A leg brace's knee runs against two end stops, and we want the last few degrees cushioned. Each stop is a flat aluminium block, 5 mm thick, and the edge of a moving bar lands square on its face 30 mm from the knee axis. Design the soft insert for that face.

You may cut a pocket for it through the block's full thickness, up to 9 mm wide and 7 mm deep. One side of the block lies against a plate; the other is open by 3 mm. The two blocks are alike, but one is fitted turned over.

At 30 N m the bar pushes with 1,000 N, which the metal face must take in the end. The insert should touch no more than 4 degrees early. It must not come out when the bar leaves it. Expect skin grease and sweat. We fit 40 a year.

Rubber alone shouldn't carry 1,000 N on so small a face, so it cushions first and then lets metal meet metal. I let it stand 1.5 mm proud. The bar meets the edge nearest the axis first, at 27 mm, where that is 3.2 degrees, inside the 4 allowed.

The insert is 7.5 mm long in all, so closing it flush squeezes it by a fifth. The rubber bulges toward the block's open side.

NBR stands up to grease, and 90 Shore A gives a firm stop. It is cut from 5 mm sheet, the thickness of the block, so it needs no mould.

The part inside the pocket widens from 6 mm at the face to 7 mm at the back, 6 mm deep. This dovetail keeps it in, and glue stops it sliding out sideways. The outline is the same from both sides, so it also suits the block that is turned over.

The model, in build123d:

```python
"""Stop buffer. Z is the knee axis, and the block's face lies at X = -BAR_W / 2, half the moving bar's width from it."""

from build123d import *

BAR_W = 30.5
STOP_T = 5
BUFFER_Y, BUFFER_W, BUFFER_DEPTH, BUFFER_PROUD, DOVETAIL = -30, 6, 6, 1.5, 0.5  # the bar meets rubber of 90 Shore A first


def outline(corners, plane=Plane.XY):
    """A polygon on a plane, facing along its normal."""
    turn = sum(a[0] * b[1] - a[1] * b[0] for a, b in zip(corners, [*corners[1:], corners[0]]))
    with BuildSketch(plane) as sketch:
        Polygon(*(corners if turn > 0 else corners[::-1]), align=None)
    return sketch.sketch


def buffer_outline():
    face, half = -BAR_W / 2, BUFFER_W / 2
    side = [(face + BUFFER_PROUD, half), (face, half), (face - BUFFER_DEPTH, half + DOVETAIL)]
    return outline([(x, BUFFER_Y + y) for x, y in side] + [(x, BUFFER_Y - y) for x, y in side[::-1]])


with BuildPart() as buffer:
    extrude(buffer_outline(), STOP_T / 2, both=True)

result = buffer.part
```
